Please design the pressure housing of a hand-lever air valve, 5,000 a year. Origin: middle of the bore; x along it, z up.

- Bracket: plane y = -24, M8 bolts at (x, z) = (0, -30) and (27, 30).
- Pipes, 1/2-14 NPT: outlet x = 0, facing up at z = 36; exhaust x = -27 and supply x = 27, facing down at z = -36.
- Seal sleeves: 29.94 mm diameter, inserted from both ends. O-rings of 1.78 mm cord sit in 27.3 mm grooves at x = ±12.5 and ±39.5. Air holes at each port may face any way. End collars, 33 x 2 mm, finish flush.
- Caps: 37.5 mm square, at x = ±50.8; four No. 10-32 screws on a 29 mm square, entering up to 12.1 mm.

Air is 13.8 bar, proof 18 bar; a cap then pulls 1,000 N. People push the lever with 150 N, up to x = 145. Expect dust, splashes and -15 to 93 °C.

The housing must stay tight and let ringed sleeves slide in undamaged. A sand casting's pores could leak, and milling from solid wastes brass. At 5,000 a year forging dies pay, so I hot forge CW617N and paint the outside.

The dies part through the bore's axis, so the port bosses draw out along the ports with 2.5° draft. End, pad and port faces carry at least 1 mm of stock.

A 30 mm through bore squeezes the O-rings by 24 %. At each port a gallery, 33 mm in diameter and 18 mm wide, feeds the sleeve all round and keeps the port's edge away from the rings. Ramps of about 20° start at 31.2 mm, wider than a free ring's 30.9 mm.

The thinnest gallery wall, beside a cap screw's hole, is 2 mm. Even that thin all round, it would see 1.8 × 16.5/2 = 15 MPa at proof.

Collar seats are 2.4 mm deep, so the collars can't hold the caps off. Spot faces of 17 mm take M8 washers, and a gusset braces the pad's free upper corner.

The part in CadQuery (millimetres):

```python
"""Body."""

from math import cos, radians, sin, sqrt, tan
import cadquery as cq

BODY_L, BODY_H, BARREL_D, BARREL_L = 101.6, 72, 44.5, 95.5
SQUARE, SCREW_PITCH, RIB_L = 37.5, 29, 23
END, AXIS_Z, CORNER_R = BODY_L / 2, BODY_H / 2, (SQUARE - SCREW_PITCH) / 2
BOSS_D, PORT_PITCH = 29.5, 27
PAD_Y, PAD_T, GUSSET_Y, GUSSET_R, WEB_X = -24, 3.8, -6, 7.5, 10
VALLEY_Z, POCKET_DEPTH, POCKET_R, POCKET_RIM = 19, 5, 2.6, 3
WEB_ANGLE = 8  # of the web from exhaust boss to pad
MOUNT_D, MOUNTS = 8.7, [(0, -30), (PORT_PITCH, 30)]  # x, z; for 5/16 inch or M8 bolts
MOUNT_SEAT, MOUNT_T = 17, 3.2  # spot faces for M8 washers on the back of the pad
NPT_D = 21.22
NPT_DEPTH = 15.4
NPT_TAPER = 1 / 16
NPT_HEIGHT = 1.25  # the most that the lathe cuts, and what the standard tap drill leaves at hand-tight depth
PORT_DEPTH, PORT_CHAMFER = 22, 0.7  # the port ends in its gallery
DRAFT, CAP_DRAFT, STOCK, BLEND = 2.5, 2, 1, 2  # of the forgings
SCREW_D = 4.83
TAP_DRILL = 4.05
TAP_DEPTH = 13.5
DRILL_DEPTH = 16
BORE_D = 30
GALLERY_D, GALLERY_W, LEAD_L, LEAD_H = 33, 18, 1.7, 0.6  # 20 degree lead-ins for the rings
COLLAR_SEAT = 33.3
COLLAR_DEPTH = 2.4
BREAK = 0.4
SCREWS = [(a * SCREW_PITCH / 2, b * SCREW_PITCH / 2) for a in (-1, 1) for b in (-1, 1)]
PORTS = [(0, 1), (-PORT_PITCH, -1), (PORT_PITCH, -1)]  # x, side: outlet, exhaust, inlet


def corners(x0, y0, x1, y1):
    return [(x0, y0), (x1, y0), (x1, y1), (x0, y1), (x0, y0)]


def rounded(sketch, radius, *points):
    """The sketch with fillets on the corners nearest to the points."""
    for point in points:
        sketch = sketch.reset().vertices(cq.NearestToPointSelector((*point, 0))).fillet(radius)
    return sketch.reset()


def both_ways(half):
    return half + [(r, -z) for r, z in half[::-1]]


def turned(profile):
    """A solid of revolution about z from (radius, z) points."""
    return cq.Workplane("XZ").polyline(profile).close().revolve(360, (0, 0, 0), (0, 1, 0))


def along_x(tool, side=1):
    """The tool with its z axis turned to x, or to -x."""
    return tool.rotate((0, 0, 0), (0, 1, 0), side * 90)


def tapped(d, depth, drill, drill_depth, mouth):
    """The room of a chamfered, tapped blind hole under z = 0, with a 140 degree point."""
    return turned([(0, 0), (d / 2 + mouth, 0), (d / 2, -mouth), (d / 2, -depth), (drill / 2, -depth),
                   (drill / 2, -drill_depth), (0, -drill_depth - drill / 2 * tan(radians(20)))])


def square_section():
    """The section of the body's ends, drafted both ways from the parting."""
    top, lean = SQUARE / 2, tan(radians(CAP_DRAFT))
    side, ridge = top - CORNER_R * lean, top + SCREW_PITCH / 2 * lean
    points = [(ridge, 0), (side, top), (-side, top), (-ridge, 0), (-side, -top), (side, -top), (ridge, 0)]
    return cq.Sketch().polygon(points).vertices(">Y or <Y").fillet(CORNER_R).reset()


def drafted(plan, height, angle, edge=1.4):
    """The plan at z = height, with a rounded edge, widening by the draft angle toward the parting at z = 0."""
    part = cq.Workplane("XY").placeSketch(plan).extrude(height, taper=-angle).clean()
    return part.faces("<Z").edges().fillet(edge).mirror("XY").translate((0, 0, height))


def blended(base, other, radius):
    """The union of two bodies, with a fillet along the line where they meet."""
    def shared(edge):
        middle = edge.positionAt(0.5)
        point = cq.Vertex.makeVertex(*middle.toTuple())
        return abs(middle.z) > 0.01 and all(body.val().distance(point) < 1e-3 for body in (base, other))

    return base.union(other).edges().filter(shared).fillet(radius)


def body_half(plan):
    """The bosses and walls above the parting, blended into a core that lies just inside the barrel."""
    walls = drafted(plan, AXIS_Z + STOCK, DRAFT)
    core_r = BARREL_D / 2 - 0.05
    core = (
        cq.Workplane("XY")
        .center(0, core_r / 2)
        .rect(BARREL_L - 2 * BLEND, core_r)
        .revolve(180, (0, -core_r / 2, 0), (1, -core_r / 2, 0))
    )
    x0, x1 = PAD_T - BOSS_D / 2 - BLEND, PORT_PITCH + BOSS_D / 2
    floor = (  # between barrel and pad
        cq.Workplane("XY")
        .box(x1 - x0, -PAD_Y, VALLEY_Z, centered=False)
        .translate((x0, PAD_Y, 0))
    )
    base = (
        core.union(floor)
        .edges(cq.NearestToPointSelector((WEB_X, -WEB_X, VALLEY_Z)))
        .fillet(3 * BLEND)
    )
    return blended(base, walls, BLEND)


def body_forging():
    """Parted at z = 0, with stock on the ends, the pad and the port faces."""
    r, over = BOSS_D / 2, AXIS_Z + STOCK + 0.1
    left, right, front, back = -r, PORT_PITCH + r, PAD_Y - 3 * STOCK, PAD_Y + PAD_T

    # outlet boss, web, pad and gusset
    upper = (
        cq.Sketch()
        .circle(r)
        .polygon(corners(left, front, WEB_X, 0))
        .polygon(corners(left, front, right, back))
        .polygon(corners(right - PAD_T, front, right, GUSSET_Y))
        .clean()
    )
    upper = rounded(upper, 7, (right - PAD_T, back))
    upper = rounded(upper, 4.5, (WEB_X, back), (WEB_X, -WEB_X))
    upper = rounded(upper, 1.5, (right, GUSSET_Y), (right - PAD_T, GUSSET_Y))
    upper = rounded(upper, 2 * STOCK, (left, front), (right, front))  # within the stock

    # exhaust boss; the inlet boss and its web
    c, s = cos(radians(WEB_ANGLE)), sin(radians(WEB_ANGLE))
    web = [(r * c - y * s - PORT_PITCH, r * s + y * c) for y in (PAD_Y, 0)]
    lower = (
        cq.Sketch()
        .push([(-PORT_PITCH, 0), (PORT_PITCH, 0)])
        .circle(r)
        .reset()
        .polygon(corners(left, front, right, back))
        .polygon([(left, 0), (left, front), *web, (left, 0)])
        .polygon(corners(PORT_PITCH - r, front, right, 0))
        .clean()
    )
    lower = rounded(lower, 4, (left, -r / 2), (web[0][0], back), (PORT_PITCH - r, back))
    lower = rounded(lower, 2 * STOCK, (left, front), (right, front))

    # square end, whose corners stand out of the barrel as screw ribs
    end = (
        cq.Workplane("YZ", origin=(END - RIB_L, 0, 0))
        .placeSketch(square_section())
        .extrude(RIB_L + 3 * STOCK)
        .faces("<X")
        .edges()
        .fillet(4)
    )

    # pocket between the outlet boss and the pad
    x0, x1 = left + PAD_T + POCKET_R, r + 2 * BLEND - POCKET_R
    y0, y1 = back + POCKET_R, -r / 2 - POCKET_R
    round_boss = r + POCKET_R
    pocket = (
        cq.Workplane("XY", origin=(0, 0, AXIS_Z - POCKET_DEPTH))
        .moveTo(x0, -sqrt(round_boss**2 - x0**2))
        .lineTo(x0, y0)
        .lineTo(x1, y0)
        .lineTo(x1, y1)
        .lineTo(sqrt(round_boss**2 - y1**2), y1)
        .threePointArc((0, -round_boss), (x0, -sqrt(round_boss**2 - x0**2)))
        .close()
        .offset2D(POCKET_R - 0.4)
        .extrude(POCKET_DEPTH + 2 * STOCK, taper=-DRAFT)
        .clean()
        .faces("<Z")
        .edges()
        .fillet(1.8)
    )
    above = cq.Workplane("XY", origin=(0, 0, over)).box(BODY_L, BODY_L, 2 * STOCK, centered=(True, True, False))
    pocket = (  # its rounded rim
        pocket.union(above)
        .edges(cq.selectors.BoxSelector((left - 5, PAD_Y, over - 0.05), (r + 10, 0, over + 0.05)))
        .fillet(POCKET_RIM)
    )

    # rounds the gusset's free corner
    disc = (
        cq.Workplane("YZ")
        .circle(GUSSET_R)
        .extrude((PAD_T + STOCK) / 2, both=True)
        .edges("%CIRCLE")
        .fillet(BLEND)
    )
    shoulder = (
        cq.Workplane("XY")
        .box(2 * PAD_T, 2 * GUSSET_R, 2 * GUSSET_R, centered=(True, False, False))
        .cut(disc)
        .translate((right - PAD_T / 2, GUSSET_Y + 0.5 - GUSSET_R, over - GUSSET_R))
    )

    barrel = (
        cq.Sketch()
        .polygon([(-END, 0), (END, 0), (BARREL_L / 2, BARREL_D / 2), (-BARREL_L / 2, BARREL_D / 2), (-END, 0)])
        .vertices(">Y")
        .fillet(2.5)
        .reset()
    )
    forging = cq.Workplane("XY").placeSketch(barrel).revolve(360, (0, 0, 0), (1, 0, 0))
    forging = blended(forging, end.union(end.mirror("YZ")), BLEND)
    return (
        forging.union(body_half(upper))
        .union(body_half(lower).mirror("XY"))
        .cut(pocket)
        .cut(shoulder)
    )


def bore_mouth():
    """Radius and depth of each end of the bore: collar seat and lead-in."""
    return [(COLLAR_SEAT / 2, 0), (COLLAR_SEAT / 2, -COLLAR_DEPTH), (BORE_D / 2 + LEAD_H, -COLLAR_DEPTH), (BORE_D / 2, -COLLAR_DEPTH - LEAD_L)]


def npt(depth, height=0):
    """Radius and z on a port's taper, at a height over the thread's root."""
    return (NPT_D - depth * NPT_TAPER) / 2 - height, -depth


bore = [(r, side * (END + z)) for side in (1, -1) for r, z in bore_mouth()[::side]]
gallery = [(0, GALLERY_W / 2 + LEAD_L), (BORE_D / 2, GALLERY_W / 2 + LEAD_L), (BORE_D / 2 + LEAD_H, GALLERY_W / 2), (GALLERY_D / 2, GALLERY_W / 2)]
port = [(0, 0), npt(0, -PORT_CHAMFER), npt(PORT_CHAMFER), npt(NPT_DEPTH), npt(NPT_DEPTH, NPT_HEIGHT), npt(PORT_DEPTH, NPT_HEIGHT), (0, -PORT_DEPTH)]

body = body_forging().intersect(cq.Workplane("XY").box(BODY_L, -2 * PAD_Y, BODY_H))  # faced ends, pad and port faces
body = body.cut(along_x(turned([(0, END), *bore, (0, -END)])))
for x, side in PORTS:
    body = body.cut(along_x(turned(both_ways(gallery))).translate((x, 0, 0)))
for x, side in PORTS:
    tool = turned(port) if side > 0 else turned(port).mirror("XY")
    body = body.cut(tool.translate((x, 0, side * AXIS_Z)))
screw_hole = tapped(SCREW_D, TAP_DEPTH, TAP_DRILL, DRILL_DEPTH, BREAK / 2)
for side in (1, -1):
    for y, z in SCREWS:
        body = body.cut(along_x(screw_hole, side).translate((side * END, y, z)))
mounts = cq.Workplane("XZ", origin=(0, PAD_Y + MOUNT_T + PAD_T, 0)).pushPoints(MOUNTS)
body = body.cut(mounts.circle(MOUNT_SEAT / 2).extrude(PAD_T))
mounts = cq.Workplane("XZ", origin=(0, PAD_Y + MOUNT_T + PAD_T, 0)).pushPoints(MOUNTS)
body = body.cut(mounts.circle(MOUNT_D / 2).extrude(2 * PAD_T))

result = body
```
